A tap switch hangs in a transformer's oil inside a glass-fibre cylinder of 364 mm outside diameter. This part carries the cylinder's upper end on the cover, where a steel ring with a 420 mm opening surrounds it.

A removable deck closes the top. Its twelve M10 bolts, on a 465 mm circle and first at 15°, pass through this part into the ring, with a flat gasket above and below. When the deck is off and the switch empty, the tank must stay tight, although its oil pushes the switch up with about 1.9 kN. In a failed tap change, 1.1 bar inside pushes the cylinder's floor down with 10 kN. The surrounding housing has a 520 mm bore. The yearly need is 100.

A flat steel ring, 500 mm outside and 15 mm thick, slips over the cylinder with a 364.1 mm bore and is glued to it. The joint's area is π × 364 × 15 = 17,200 mm², so 10 kN shears the glue at only 0.6 MPa.

Twelve 11 mm holes pass the deck's bolts. With those out, something else must hold the lower gasket, so four M8 screws of the flange's own sit on the same circle at 0°, 90°, 180° and 270°, midway between deck bolts. Each then takes about 0.5 kN of the oil's lift. Their heads are countersunk to 18.5 mm and lie 0.3 mm below the face, so the upper gasket and the deck lie flat over them.

The outline and holes are cut from S235 plate, the bore about 4 mm undersize. The bore is then turned to 364.1 mm, since a cut edge in 15 mm plate strays by some tenths of a millimetre and the cylinder leaves only 0.05 mm all round for the glue. Drilling and countersinking finish it. Phosphating suits a part that lives in oil.

CAD program (FreeCAD, mm):

```python
"""Switch flange."""

import FreeCAD as App
import Part
from FreeCAD import Vector
from math import cos, radians, sin

CLEAR = {5: 5.5, 6: 6.6, 8: 9, 10: 11, 12: 14, 16: 18, 20: 22, 24: 26}  # clearance holes
SWITCH_D = 364
COUNTERSINK_D = 18.5
DECK_D = 500
DECK_PCD = 465
DECK_BOLTS = 12
SWITCH_FLANGE_T = 15


def polar(r, angle):
    return r * cos(radians(angle)), r * sin(radians(angle))


def circle_of(count, pcd, start=None):
    """Points on a pitch circle, astride the axes unless a start angle is given."""
    return [polar(pcd / 2, (180 / count if start is None else start) + k * 360 / count) for k in range(count)]


DECK_HOLES = circle_of(DECK_BOLTS, DECK_PCD)
FLANGE_SCREW_XYS = circle_of(4, DECK_PCD, 0)


def make_switch_flange():
    """Its own sunk screws keep the tank tight while the deck is off."""
    flange = Part.makeCylinder(DECK_D / 2, SWITCH_FLANGE_T)
    cuts = [Part.makeCylinder((SWITCH_D + 0.1) / 2, SWITCH_FLANGE_T)]
    for x, y in DECK_HOLES:
        cuts.append(Part.makeCylinder(CLEAR[10] / 2, SWITCH_FLANGE_T, Vector(x, y, 0)))
    flange = flange.cut(cuts)

    sink_h = COUNTERSINK_D / 2  # 90 degree countersink
    for x, y in FLANGE_SCREW_XYS:
        flange = flange.cut(Part.makeCylinder(CLEAR[8] / 2, SWITCH_FLANGE_T, Vector(x, y, 0)))
        flange = flange.cut(Part.makeCone(0, COUNTERSINK_D / 2, sink_h, Vector(x, y, SWITCH_FLANGE_T - sink_h)))
    return flange


result = make_switch_flange()
Part.show(result)
```
